- Holds a stub antenna upright below a drone's motor pod, out in the spray. One per drone, 100 a year.
- Datum: where the rotor's axis crosses the axis of the pod's round clamp. x runs outward along the arm, y across, z up.
- The clamp's lug is 16 mm wide (y = ±8). Its sides are flat from z = −22.5 to −32, and it ends near x = 38.
- Two M4 pinch screws enter the lug from the −y side at x = −1 and 22, z = −26.5. Longer ones may be fitted.
- The pod's underside is at z = −21.5 and ends at x = 55.
- Antenna: 22 mm wide, 76 mm long, 30 g, with an M10 × 1 stud 9 mm long and a 16 mm nut 5 mm thick.
- Its 2.5 mm lead leaves the pod downward at x = 43, y = 4 and goes to the top of the stud.

The pinch screws are already there, so a bracket under their heads needs no new holes in the pod. It is 3 mm 5052 sheet, laser-cut and bent once, an alloy that folds without cracking at the 4 mm inside radius.

The upright leaf lies on the lug's flat side. Its top edge stops at z = −22.7, just under the point where the lug starts to curve into the clamp, so it seats flat. The leaf then drops forward past the lug's end.

The foot turns in under the pod with its upper face at z = −47. The stud's top then stands at z = −41, which leaves 19.5 mm below the pod for the lead to reach it. Sheet and nut together take 8 of the stud's 9 mm. The 10.5 mm hole sits at x = 60, y = 7.5, and its edge is 6 mm from the start of the bend, so bending doesn't pull it oval.

CAD program (build123d, mm):

```python
"""Antenna hanger."""

import math
from build123d import *

CLEAR = {3: 3.4, 4: 4.5, 5: 5.5, 6: 6.6}
LUG_W = 16
POD_LUG_Z = -32
POD_SCREWS = (-24, -1, 22)
POD_SCREW_Z = -26.5
POD_DRAIN = 43
STUB_AT = (60, 7.5, -50)
HANGER_T, HANGER_BEND, HANGER_FOOT = 3, 4, (36, 72, 20)  # the foot's two ends and its tip


def near(sketch, *points):
    return [min(sketch.vertices(), key=lambda v: math.dist((v.X, v.Y), p)) for p in points]


def outline(*corners):
    """A polygon, anticlockwise, through corners (x, y) or (x, y, radius)."""
    with BuildSketch() as flat:
        Polygon(*[c[:2] for c in corners], align=None)
        for corner in corners:
            if len(corner) > 2:
                fillet(near(flat, corner[:2]), corner[2])
    return flat.sketch


HANGER_KNEE = STUB_AT[2] + HANGER_T + HANGER_BEND  # where the leaf ends and the bend begins
HANGER_FLAT = HANGER_BEND - LUG_W / 2  # where the bend ends and the foot begins


def hanger_leaf():
    """Lies on the pod's lug, under its last two pinch screws."""
    back, top, (heel, toe, _) = POD_SCREWS[1] - 7, POD_SCREW_Z + 3.8, HANGER_FOOT
    with BuildSketch() as leaf:
        add(outline((back, top, 3), (back, POD_LUG_Z, 3), (heel, HANGER_KNEE + 3, 2), (heel, HANGER_KNEE), (toe, HANGER_KNEE), (toe, POD_LUG_Z - 2, 4), (POD_DRAIN, top, 4)))
        with Locations(*[(x, POD_SCREW_Z) for x in POD_SCREWS[1:]]):
            Circle(CLEAR[4] / 2, mode=Mode.SUBTRACT)
    return leaf.sketch


def hanger_foot():
    heel, toe, tip = HANGER_FOOT
    with BuildSketch() as foot:
        add(outline((heel, HANGER_FLAT), (toe, HANGER_FLAT), (toe, tip, 8), (heel, tip, 8)))
        with Locations(STUB_AT[:2]):
            Circle(5.25, mode=Mode.SUBTRACT)
    return foot.sketch


heel, toe, _ = HANGER_FOOT
with BuildPart() as hanger:
    extrude(Plane.XZ.offset(LUG_W / 2) * hanger_leaf(), HANGER_T)
    with BuildSketch(Plane.YZ.offset(heel)):
        with Locations((HANGER_FLAT, HANGER_KNEE)):
            Circle(HANGER_BEND + HANGER_T)
            Circle(HANGER_BEND, mode=Mode.SUBTRACT)
            Rectangle(4 * HANGER_BEND, 4 * HANGER_BEND, align=(Align.MAX, Align.MAX), mode=Mode.INTERSECT)
    extrude(amount=toe - heel)
    extrude(Pos(0, 0, STUB_AT[2]) * hanger_foot(), HANGER_T)

result = hanger.part
```
